This part closes the hull of a small radio-controlled dumper from below and carries its hydraulic block. Datum: x from midway between two cross bars, y from the centreline, z from the hull's underside.

- Space: walls at y ±21.5, end blocks at x -68 and 81.
- The bars lie underneath, 12 wide, at x ±22, with M2 threads at y ±15.
- The block stands on top, with M2 threads from below at (2.5, -18), (5.5, 3) and (-3, 18.3). Block and tank cover x -23.4 to 9, so nothing may stand up there.
- A 20 x 10 controller is taped on at (34.5, 7).
- At x 64.5, z 2.1 a 3 mm screw head stands 0.3 out of each wall.
- Damp sand that falls in must get out.
- A stone may press up with 18 N anywhere on the centreline; near the walls, these share the load.
- 300 a year.

A flat plate does all of this, so it is laser-cut from 1.5 mm aluminium 5052-H32 and countersunk. It measures 148.6 x 42.6 mm, which leaves 0.2 mm to the walls and end blocks.

The four bar screws enter from above. Their countersinks are 4.4 mm wide, so that the whole head sinks and the tank can lie over one of them. The three block screws enter from below.

Sand leaves through a slot of 30 x 6 mm at x -36 to -30, ahead of the block and clear of the bar. It also makes the weakest section: 12.6 mm of width remain, and 18 N at the middle of the front edge gives 18 x 35.8 / 4.7 = 136 MPa, under the sheet's yield of about 190.

Two shallow notches, 6 mm long, leave 0.5 mm to the wall where the screw heads stand out.

The part in CadQuery (millimetres):

```python
"""Belly plate."""

import cadquery as cq
from math import cos, radians, sin

SIDES = (-1, 1)  # left, right
CLEAR = {1.6: 1.8, 2: 2.2}
HEAD = {1.6: 3.0, 2: 3.8}
COVERED = {1.6: (1.8, 3.6), 2: (2.4, 4.4)}  # ISO 15065 hole and countersink, which take the head's rim too, where a piece lies on the head
HEAD_ROOM = 0.5  # left free between wall and plate where a screw head stands out
HULL_IN, HULL_T = 21.5, 1.5
HULL_OUT = HULL_IN + HULL_T
HULL_Z = 16.5
NOSE = [(-90.5, 28.5), (-82.5, 18.5), (-72, 18.5), (-68, HULL_Z)]
BELLY_T, BELLY_END = 1.5, 81
BELLY_DRAIN = ((-36, -30), (-15, 15))  # lets spilt sand out
BELLY_NOTCH = 6  # clears the head of the lower housing screw
CROSS_X = 22
CROSS_BELLY_Y = 15
SPROCKET = (61.7, 24.5)
HOUSING_PCD = 13
HOUSING_ANGLE = 115
MANIFOLD_X = -7
MANIFOLD_FEET = [(MANIFOLD_X + x, y) for x, y in ((9.5, -18), (12.5, 3), (4, 18.3))]


def block(xs, ys, zs):
    size = [abs(b - a) for a, b in (xs, ys, zs)]
    return cq.Workplane("XY").box(*size).translate((sum(xs) / 2, sum(ys) / 2, sum(zs) / 2))


def oblong(xs, ys, r):
    """A block as thick as the plate, with rounded corners."""
    return block(xs, ys, (0, BELLY_T)).edges("|Z").fillet(r)


def countersink(size, covered=False):
    """The diameters of the hole and of its mouth."""
    return COVERED[size] if covered else (CLEAR[size], HEAD[size])


HOUSING_SCREWS = [(SPROCKET[0] + s * HOUSING_PCD / 2 * cos(radians(HOUSING_ANGLE)), SPROCKET[1] + s * HOUSING_PCD / 2 * sin(radians(HOUSING_ANGLE))) for s in SIDES]
BELLY_SCREWS = [(a * CROSS_X, b * CROSS_BELLY_Y) for a in SIDES for b in SIDES]

plate = (
    block((NOSE[-1][0] + 0.2, BELLY_END - 0.2), (0.2 - HULL_IN, HULL_IN - 0.2), (0, BELLY_T))
    # belly screws, sunk from above
    .copyWorkplane(cq.Workplane("XY", origin=(0, 0, BELLY_T)))
    .pushPoints(BELLY_SCREWS)
    .cskHole(*countersink(2, covered=True), 90)
    # manifold screws, sunk from below; x and y change places on the YX plane
    .copyWorkplane(cq.Workplane("YX"))
    .pushPoints([(y, x) for x, y in MANIFOLD_FEET])
    .cskHole(*countersink(2), 90)
    .cut(oblong(*BELLY_DRAIN, 2))
)

x, _ = HOUSING_SCREWS[0]
for s in SIDES:
    plate = plate.cut(oblong((x - BELLY_NOTCH / 2, x + BELLY_NOTCH / 2), (s * (HULL_IN - HEAD_ROOM), s * HULL_OUT), 0.5))

result = plate
```
